- Job: a spacer between a robot's hull and its deck, so that a foam seal round the hull's rim is squeezed from 4 to 2.5 mm and no further.
- Below: a 30 mm square tube with 3.75 mm corner radii, its top level with the rim. Its centreline is the datum, with y along the machine.
- Six M8 threads in the tube at y = −500, −250, 55, 225, 395 and 490. The deck's screws pass through the spacer into them.
- Seal: its inner edge runs 20 mm to one side of the datum, and across at y = −530 and 510.
- Load: screw clamping and an arm's pedestal above; the screws must stay tight for years.
- Outdoors, damp. 40 a year.

The seal sets the thickness: 2.5 mm. Steel sheet of that gauge, S235, does not creep under the screws as a plastic strip would, and it can be stitch welded to the tube and coated with it.

The strip is 15 mm wide. That leaves 3.75 mm of flat tube on each side for the welds, and 3 mm of steel beside each 9 mm screw hole. It is 1,034 mm long, from y = −527 to 507, so it stops 3 mm short of the seal at both ends and supports the deck at all six screws.

Laser cutting makes outline and holes in one pass, with 2 mm corner radii. There is nothing to bend or machine.

The part in build123d (millimetres):

```python
"""Rail packer."""

from build123d import *

CLEAR = {3: 3.4, 4: 4.5, 5: 5.5, 6: 6.6, 8: 9, 10: 11}
HULL_W = 370
HULL_T = 4
HULL_Y = (-540, 520)
DECK_GAP = 2.5
DECK_SEAL_W = 16
PACKER_W = 15
DECK_SCREWS, FOOT_SCREWS = (-500, -250, 490), (55, 225, 395)
HULL_MIDDLE = sum(HULL_Y) / 2
SEAL_OUTSIDE = (HULL_W - HULL_T + DECK_SEAL_W, HULL_Y[1] - HULL_Y[0] - HULL_T + DECK_SEAL_W)  # it lies on the middle of the rim
PACKER_L = SEAL_OUTSIDE[1] - 2 * DECK_SEAL_W - 6
size = (PACKER_W, PACKER_L)
t = DECK_GAP
r = 2
holes = [(CLEAR[8], [(0, y) for y in DECK_SCREWS + FOOT_SCREWS])]
at = (0, HULL_MIDDLE)

with BuildPart(mode=Mode.PRIVATE) as piece:
    with BuildSketch():
        with Locations(at):
            RectangleRounded(*size, r)
        for d, places in holes:
            with Locations(*[p[:2] for p in places]):
                Circle(d / 2, mode=Mode.SUBTRACT)
    extrude(amount=t)

result = piece.part
```
